- Stands between a wheel's hub and the bearing in a robot's side tube, on a shaft of 12.69 mm at most.
- Bearing side: an inner ring 17.4 mm across, level with the stationary outer ring around it.
- Hub side: a flat face, with a 12.7 mm bore. The hub is keyed to the shaft; the key starts just beyond this face and stands 1.4 mm proud of the shaft.
- An end screw clamps hub, spacer and inner ring together with 8 kN; all three turn together.
- The tyre's side is level with the hub's face to within 1 mm. Screw heads on the tube stand 2.6 mm beyond the bearing's face, and the tyre should clear them by at least 8 mm.
- Extra length adds to the bending of the shaft.
- In full view, with dust and short grass; 600 a year.

The length balances two needs: room for the tyre and a short overhang. At 12.3 mm the tyre clears the screw heads by about 10 mm.

The bearing end narrows to a 17 mm nose, so it presses on the inner ring and leaves the outer ring free. That is the smallest section: between the nose and the chamfered bore there are 86 mm², and 8 kN puts 93 MPa on it, well inside what 6061-T6 bears. Behind the nose the body widens to 22 mm within 1 mm of length, which spreads the clamp on the hub to about 40 MPa.

The bore is 12.8 mm, loose enough to slide off by hand when a wheel is changed, once the key is lifted out of the shaft; the bore does not pass over it. The ring is turned and parted off from bar, faced so that its ends are parallel, and anodised black, since it stays in view.

CAD program (CadQuery, mm):

```python
"""Wheel spacer."""

import cadquery as cq

LEAD_IN = 0.3
WHEEL_SPACER_D, WHEEL_SPACER_BORE, WHEEL_SPACER_L, WHEEL_SPACER_NOSE = 22, 12.8, 12.3, 17

WHEEL_SPACER_OUTLINE = [  # its nose bears on the bearing's inner ring only
    (WHEEL_SPACER_BORE / 2, LEAD_IN), (WHEEL_SPACER_BORE / 2 + LEAD_IN, 0), (WHEEL_SPACER_D / 2 - LEAD_IN, 0), (WHEEL_SPACER_D / 2, LEAD_IN),
    (WHEEL_SPACER_D / 2, WHEEL_SPACER_L - 1), (WHEEL_SPACER_NOSE / 2, WHEEL_SPACER_L),
    (WHEEL_SPACER_BORE / 2 + LEAD_IN, WHEEL_SPACER_L), (WHEEL_SPACER_BORE / 2, WHEEL_SPACER_L - LEAD_IN)]

result = (
    cq.Workplane("XZ")
    .polyline(WHEEL_SPACER_OUTLINE)
    .close()
    .revolve(360, (0, 0, 0), (0, 1, 0))
)
```
